A pipetting needle is rinsed in one cup and emptied into another. The rinse cup overflows on purpose, at up to 100 ml a minute, and this part must catch the water and lead it to the waste cup. Datum is the waste cup's axis on the deck's top face; the rinse cup stands 35 mm behind it. Both cups are 15 mm in diameter above a shoulder and have a 12.08 mm spigot below it, which goes on a little thinner through 12.3 mm holes in the deck and is clipped underneath. The waste cup has a 4 mm cross hole whose lower edge lies 0.6 mm above the shoulder. Racks and trays leave room from 20 mm left to 24 mm right of the axis, and to 28 mm behind the rinse cup. The liquids are buffer, serum and mild disinfectant. Yearly need: 150.

Water has to collect round both cups and run into the cross hole, so one open tray surrounds them. It is milled from polypropylene plate, which these liquids don't attack and which gives a little round a pressed spigot. A mould wouldn't pay for 150 pieces.

The two 12 mm holes are reamed, so the cups press in with 0.08 mm and seal at their shoulders. The floor is 4 mm thick to give that press some length. The basin is 28 x 69 mm outside with 2.5 mm walls, which leaves 4 mm of channel beside each cup for the water to pass.

The walls rise 6 mm above the floor, 1.4 mm over the top of the drain hole. The lowest 0.6 mm lies below the drain hole and stays full, so the free volume is about 1105 mm² x 5.4 mm = 6.0 ml, which gives 3.6 s at full flow if the drain stops. Inside corners have a 4 mm radius, which suits the cutter and a cloth.

The part in CadQuery (millimetres):

```python
"""Cup basin. Stands round both cups: the rinse cup flows over into it, and the waste cup drains it.
Drawn in the machine's coordinates: the datum lies at (-160, 95, 118), x runs to the right and y to the back."""

import cadquery as cq

DECK = 118
CUPS = [(-160, 95), (-160, 130)]
CUP_SPIGOT = 12
BASIN, BASIN_H, BASIN_WALL, BASIN_FLOOR = ((-174, -146), (78, 147)), 10, 2.5, DECK + 4


def mid(span):
    return (span[0] + span[1]) / 2


def block(u, v, z, height, radius):
    return (
        cq.Workplane("XY", origin=(mid(u), mid(v), z))
        .rect(u[1] - u[0], v[1] - v[0])
        .extrude(height)
        .edges("|Z")
        .fillet(radius)
    )


spigots = cq.Workplane("XY", origin=(0, 0, DECK)).pushPoints(CUPS).circle(CUP_SPIGOT / 2).extrude(BASIN_H)
inside = [(low + BASIN_WALL, high - BASIN_WALL) for low, high in BASIN]

basin = (
    block(*BASIN, DECK, BASIN_H, 4 + BASIN_WALL)
    .cut(spigots)
    .cut(block(*inside, BASIN_FLOOR, BASIN_H, 4))
)

result = basin
```
